Two of these arms carry a robot vacuum's bumper and report a touch, so 100,000 are needed a year. Each slides 4 mm rearward on a flat floor, guided by a fixed post 5.8 mm across and 8.3 mm high with a 12 mm washer on top; all places here are from that post and floor. The bumper's key, 5.8 mm wide, 6.4 mm long and 5.8 mm high, stands 28.3 mm in front and takes a 2.9 mm screw from above. The bumper's rim, which bears the key, also has a lip that curves past the arm's nose, up to 10.5 mm above the floor. The lip's inner face has a radius of 179.4 mm about the robot's centre, which lies 139 mm behind the post and 48 mm to one side. An optical gate's beam crosses 22 mm behind, in a slot 5 mm wide that is open from 19 to 27 mm up. A coil spring, 5 mm inside, lies 3.8 mm up. It is 22 mm long at rest, bears on a wall 42.5 mm behind, and pushes with 1 to 1.4 N. Hard knocks are meant to be stopped elsewhere, after 4.1 mm. The arm passes an opening 13.6 mm wide at the arm's foot and wider above.

The forces are small, but one piece has to be slide, spring seat and flag at once, so it is moulded in ABS. The body is 11.2 mm wide, 53.5 mm long and 7.9 mm high, which leaves 0.4 mm of height under the washer.

The guide slot is 10.2 mm long. It lets the arm travel 4.1 mm before the post would stop it, just enough for the 4 mm asked, so the post may share a hard knock. About 0.3 mm of play on each side keeps it from binding. A socket 5.9 × 6.5 mm fits over the key, so one screw is enough to hold the arm straight. The nose's corners are rounded to a radius of 3.5 mm, because square ones would hit the rim's lip; even so they clear it by only 0.2 mm.

The flag is 2 mm thick at its root, rises 24.8 mm above the floor and enters the beam after about 2 mm of travel. A peg 3.2 mm square centres the spring. The mould's parting steps up under that peg, so no slide is needed. Two openings through the body keep its walls even.

CAD program (build123d, mm):

```python
"""Bumper arm. It slides on the chassis's floor, with a guide slot, a spring's seat and the flag of an optical gate. Origin: on the ground, abreast of the robot's centre, which is 139 behind the guide post's axis and 14.2 under the floor that the arm slides on. The front is -y."""

from math import radians, tan
from build123d import *

WALL = 2.2
RIB_DRAFT = 0.6
BOSS = 5.8
CLEAR = 3.2
FLOOR_Z = 12
FLOOR_TOP = FLOOR_Z + WALL
BUMPER_TRAVEL = 4
BUMPER_SPRING_Y, BUMPER_SPRING_Z, FLAG_X = (-118.5, -96.5), 18, 48
BUMPER_GUIDES = [(FLAG_X, -139), (133, -73)]
GUIDE_Z = 22.5
BUMPER_KEY_Y, BUMPER_KEY, BUMPER_KEY_Z = -167.3, (5.8, 6.4), 20  # where an arm sits on the rim
MAIN_BOARD_Z = 44


def span(middle, length):
    return middle - length / 2, middle + length / 2


def lean(height, draft=RIB_DRAFT):
    return abs(height) * tan(radians(draft))


class Prism(BasePartObject):
    """A sketch at z0, drawn to z1 and narrowing on its way by the draft."""

    def __init__(self, outline, z0, z1, mode=Mode.ADD, draft=RIB_DRAFT):
        solids = []
        for face in outline.faces():
            solid = Solid.extrude(face, (0, 0, z1 - z0))
            if draft:
                solid = solid.draft(solid.faces().filter_by(Plane.XY, reverse=True), Plane((0, 0, 0), z_dir=(0, 0, z1 - z0)), draft)
            solids.append(Pos(0, 0, z0) * solid)
        super().__init__(Part(solids), mode=mode)


class Block(Prism):
    """A drafted box between two x and two y, with corners of radius r."""

    def __init__(self, xs, ys, zs, mode=Mode.ADD, r=0, draft=RIB_DRAFT):
        face = Face.make_rect(abs(xs[1] - xs[0]), abs(ys[1] - ys[0]))
        face = face.fillet_2d(r, face.vertices()) if r else face
        super().__init__(Pos(sum(xs) / 2, sum(ys) / 2) * face, *zs, mode, draft)


class Post(BasePartObject):
    """A round post or hole, d across at z0 and narrowing toward z1."""

    def __init__(self, d, z0, z1, mode=Mode.ADD, draft=RIB_DRAFT):
        plane, high = Plane((0, 0, z0), z_dir=(0, 0, z1 - z0)), abs(z1 - z0)
        solid = Solid.make_cone(d / 2, d / 2 - lean(high, draft), high, plane) if draft else Solid.make_cylinder(d / 2, high, plane)
        super().__init__(solid, mode=mode)


class Bore(Post):
    """A hole made by a straight core pin."""

    def __init__(self, d, z0, z1):
        super().__init__(d, z0, z1, Mode.SUBTRACT, 0)


low, high, guide, seat = FLOOR_TOP + 0.1, GUIDE_Z - 0.3, BUMPER_GUIDES[0][1], BUMPER_SPRING_Y[0]
key, slot = span(BUMPER_KEY_Y, BUMPER_KEY[1] + 0.1), (guide - BOSS / 2 - 0.2 - BUMPER_TRAVEL, guide + BOSS / 2 + 0.2)
with BuildPart() as arm:
    Block((-5.6, 5.6), (key[0] - 1.4, seat), (low, high), r=3.5)  # its nose clears the rim's lip
    Block(span(0, BUMPER_KEY[0] + 0.1), key, (low, BUMPER_KEY_Z), Mode.SUBTRACT)
    with Locations((0, BUMPER_KEY_Y)):
        Bore(CLEAR, BUMPER_KEY_Z, high)
    for ys in ((key[1] + WALL, slot[0] - WALL), slot):
        Block((-3.3, 3.3), ys, (low, high), Mode.SUBTRACT, 1.5)
    Block((-3.3, 3.3), (slot[1] + WALL, seat - WALL), (high, low), Mode.SUBTRACT, 1.5)
    Block((-1, 1), (seat - 8, seat - 0.2), (low, MAIN_BOARD_Z - 5))
    Block((-1.6, 1.6), (seat - 1, seat + 3), span(BUMPER_SPRING_Z, 3.2))

result = arm.part
```
